- Job: the left half of a gripper that holds a PET preform by its neck. A mirrored finger meets it at the centre plane.
- Datum: the neck's centre, at the root of the support ring. Sizes run back, left and up.
- Neck: groove with 24.2 mm root, R1.08, from 0 to 2.1 mm up; then a land of 25.71 ±0.13 mm; 28 mm bead from 3.7 mm up. Nothing may reach below 0.
- Lever, above: a crosswise tongue, 6.5 g6, 3 mm high, edges chamfered, 0 to 18 mm left; end face 4.8 mm up. M3 screw through it, 55.55 mm back, 11.3 mm left.
- Motion: swings about an upright pivot 80 mm back, 11 mm left. At 2.5° the neck enters from the front untouched.
- Loads: 30 N outwards from the neck, 3 N down, once a second for 8,000 hours.
- Limits: 19 mm left, 16 mm forward, 40 g.
- Damp hall; no marks on the neck.
- 200 a year.

The neck leaves 3.7 mm under its bead, so the nose is 3.5 mm thick and the bead rests on it. A 25.8 mm jaw face grips the land. The lip below it, bored 24.6 mm with R0.6 edges, stays clear of the groove's root.

The jaw's centre lies 0.2 mm past the inner face, so the neck is pressed before the fingers meet. The throat closes in front of the neck and holds it by shape, yet clears the largest land by about 1 mm at 2.5°. A 34° relief ends the jaw at the back, where a corner would swing into the neck.

A 6.5 H7 slot between two 2.3 mm ribs takes the tongue, which beds on the 4.7 mm thick floor. The shank keeps that thickness; at the ribs' full height the finger would pass 40 g.

Millions of grips in a damp hall call for stainless 420 at 50 HRC. At 200 a year it is milled from bar, hardened, then ground on seat, slot and nose.

The model, in FreeCAD:

```python
"""Left finger.

x runs forward from the rear face, which lies 63 behind the neck's centre; y runs left from the inner face;
z runs up from the seat, which lies 0.1 above the root of the support ring.
"""

from math import acos, asin, cos, degrees, radians, sin, sqrt, tan
import FreeCAD as App
import Part
from FreeCAD import Vector

WIDTH = 17
HEIGHT = 7
SHANK_T = 4.7
NOSE_T = 3.5  # PCO 1881 leaves 3.7 between the root of its coned support ring and the bead, which rests on the nose
STEP_X = 40.5
ROOT_R = 0.2
EDGE_BREAK = 0.1
RIB_W = 4.2
TONGUE_W = 6.5  # g6, with edges chamfered to clear the slot's roots; on the host's lever
SLOT_BAND = 0.015  # ISO 286 H7
SLOT_W = TONGUE_W + SLOT_BAND / 2  # drawn in the middle of its band
LEAD_IN = 0.3  # x 45 degrees, at the mouths of slot and thread
REAR_CORNER = 4.7  # x 45 degrees
THREAD_D = 3  # ISO 261 M3 for the host's screw, thread
HOLE_Y = 11.3
SLOT_END = RIB_W + SLOT_W
RIB_END = SLOT_END + RIB_W
HOLE_X = RIB_W + SLOT_W / 2
JAW_X = 63
JAW_D = 25.8  # PCO 1881 land, 25.71 +-0.13
JAW_BITE = 0.2  # the jaw's centre lies past the inner face, so the jaws press the neck before the fingers meet
LIP_D = 24.6  # clears the root of the PCO 1881 groove, 24.2
LIP_H = 1.7  # the groove is R1.08, and 2.1 high at its mouth
LIP_R = 0.6
THROAT_W = 19.2  # between the lips, with a neck in the jaws
THROAT_R = 5
FLARE_ANGLE = 42
TAPER_ANGLE = 14
TAPER_R = 10
TIP_R = 0.8
RELIEF_X = 45
RELIEF_ANGLE = 34
HEEL_R = 2


def way(angle):
    return Vector(cos(radians(angle)), sin(radians(angle)), 0)


def arc(centre, start, end):
    """The shorter arc about centre from start to end."""
    middle = centre + (start + end - centre * 2).normalize() * (start - centre).Length
    return Part.Arc(start, middle, end).toShape()


JAW_R, LIP_BORE_R = JAW_D / 2, LIP_D / 2
LIP_W = JAW_R - LIP_BORE_R
LIP_ARC = degrees(acos(1 - LIP_W / (LIP_R + ROOT_R)))  # the lip's upper round and its root each turn so far
JAW_FACE_Z = LIP_H - LIP_R + (LIP_R + ROOT_R) * way(LIP_ARC).y  # the jaw face is upright from here
JAW_CENTRE = Vector(JAW_X, -JAW_BITE, 0)


def by_relief(radius, inset=0):
    """The point that lies inset behind the relief's face, at radius from the jaw's centre."""
    corner = Vector(RELIEF_X, 0, 0)
    along, inward = way(RELIEF_ANGLE), way(RELIEF_ANGLE + 90)
    run = JAW_CENTRE - corner
    distance = run.dot(along) - sqrt(radius**2 - (run.dot(inward) - inset)**2)
    return corner + along * distance + inward * inset


HEEL_CENTRE = by_relief(JAW_R + HEEL_R, HEEL_R)
HEEL_START = HEEL_CENTRE + way(RELIEF_ANGLE - 90) * (HEEL_R + LIP_W)
HEEL_END = JAW_CENTRE + (HEEL_CENTRE - JAW_CENTRE).normalize() * LIP_BORE_R
THROAT_ANGLE = degrees(asin((THROAT_W / 2 + THROAT_R) / (LIP_BORE_R + THROAT_R)))
THROAT_CENTRE = JAW_CENTRE + way(THROAT_ANGLE) * (LIP_BORE_R + THROAT_R)
JAW_START = by_relief(LIP_BORE_R)
JAW_END = JAW_CENTRE + way(THROAT_ANGLE) * LIP_BORE_R
FLARE_START = THROAT_CENTRE + way(FLARE_ANGLE - 90) * THROAT_R
TAPER = tan(radians(TAPER_ANGLE))
FLARE_L = (WIDTH - FLARE_START.y - (FLARE_START.x - JAW_X) * TAPER) / (way(FLARE_ANGLE).y + way(FLARE_ANGLE).x * TAPER)
TIP = FLARE_START + way(FLARE_ANGLE) * FLARE_L

# Outline
TAPER_START = Vector(JAW_X, WIDTH, 0)
plan = Part.makePolygon([
    FLARE_START,
    TIP,
    TAPER_START,
    Vector(0, WIDTH, 0),
    Vector(0, REAR_CORNER, 0),
    Vector(REAR_CORNER, 0, 0),
    Vector(RELIEF_X, 0, 0),
    JAW_START,
]).Edges
plan += [arc(JAW_CENTRE, JAW_START, JAW_END), arc(THROAT_CENTRE, JAW_END, FLARE_START)]
finger = Part.Face(Part.Wire(plan)).extrude(Vector(0, 0, HEIGHT))  # the underside is one flat seat, whose rounded rim stops on the root of the support ring
for corner, radius in ((TIP, TIP_R), (JAW_START, HEEL_R), (TAPER_START, TAPER_R)):
    middle = corner + Vector(0, 0, HEIGHT / 2)
    finger = finger.makeFillet(radius, [e for e in finger.Edges if e.CenterOfMass.distanceToPoint(middle) < 0.01])

# Cross slot, shank and nose
for x, z, length in ((RIB_W, SHANK_T, SLOT_W), (RIB_END, SHANK_T, TIP.x), (STEP_X, NOSE_T, TIP.x)):
    box = Part.makeBox(length, WIDTH, HEIGHT, Vector(x, 0, z))
    box = box.makeFillet(ROOT_R, [e for e in box.Edges if e.BoundBox.YLength > WIDTH / 2])
    finger = finger.cut(box)

# Screw hole
finger = finger.cut(Part.makeCylinder(THREAD_D / 2, HEIGHT + 2, Vector(HOLE_X, HOLE_Y, -1)))  # tapped right through

# Broken edges round the seat
seat = min(finger.Faces, key=lambda face: face.CenterOfMass.z)
finger = finger.makeChamfer(EDGE_BREAK, seat.Edges)

# The neck's profile along heel, jaw, throat and flare: a rounded lip, and the jaw face above it
grip_line = Part.Wire([
    arc(HEEL_CENTRE, HEEL_START, HEEL_END),
    arc(JAW_CENTRE, HEEL_END, JAW_END),
    arc(THROAT_CENTRE, JAW_END, FLARE_START),
    Part.makeLine(FLARE_START, FLARE_START + way(FLARE_ANGLE) * (2 * FLARE_L)),
])
lip_bottom = Vector(LIP_R, 0, 0)
lower_end = Vector(0, LIP_R, 0)
upper_start = Vector(0, LIP_H - LIP_R, 0)
upper_centre = Vector(LIP_R, LIP_H - LIP_R, 0)
upper_end = upper_centre + way(180 - LIP_ARC) * LIP_R
root_end = Vector(LIP_W, JAW_FACE_Z, 0)
profile = Part.Wire([
    arc(Vector(LIP_R, LIP_R, 0), lip_bottom, lower_end),
    Part.makeLine(lower_end, upper_start),
    arc(upper_centre, upper_start, upper_end),
    arc(Vector(LIP_W - ROOT_R, JAW_FACE_Z, 0), upper_end, root_end),
] + Part.makePolygon([
    root_end,
    Vector(LIP_W, HEIGHT, 0),
    Vector(-LIP_W, HEIGHT, 0),
    Vector(-LIP_W, -LIP_R, 0),
    Vector(LIP_R, -LIP_R, 0),
    lip_bottom,
]).Edges)
profile.Placement = App.Placement(
    HEEL_START,
    App.Rotation(Vector(0, 0, 1), RELIEF_ANGLE + 90) * App.Rotation(Vector(1, 0, 0), 90),
)
finger = finger.cut(grip_line.makePipeShell([profile], True, False)).removeSplitter()

# Lead-ins for the host's tongue and screw
slot_mouth = [
    e for e in finger.Edges
    if abs(e.CenterOfMass.z - HEIGHT) < 0.01 and any(abs(e.CenterOfMass.x - x) < 0.01 for x in (RIB_W, SLOT_END))
]
thread_mouth = [e for e in finger.Edges if e.CenterOfMass.distanceToPoint(Vector(HOLE_X, HOLE_Y, SHANK_T)) < 0.01]
finger = finger.makeChamfer(LEAD_IN, slot_mouth + thread_mouth)

# Broken edges round rib tops, shank and nose
flats = [f for f in finger.Faces if isinstance(f.Surface, Part.Plane) and abs(f.normalAt(0, 0).z) > 0.999]
tops = [f for f in flats if f.CenterOfMass.z > NOSE_T - 0.01 and not RIB_W < f.CenterOfMass.x < SLOT_END]
blended = (RIB_W - LEAD_IN, SLOT_END + LEAD_IN, RIB_END + ROOT_R, STEP_X + ROOT_R)
finger = finger.makeChamfer(
    EDGE_BREAK,
    [e for top in tops for e in top.Edges if all(abs(e.CenterOfMass.x - x) > 0.01 for x in blended)],
)

result = finger
Part.show(result)
```
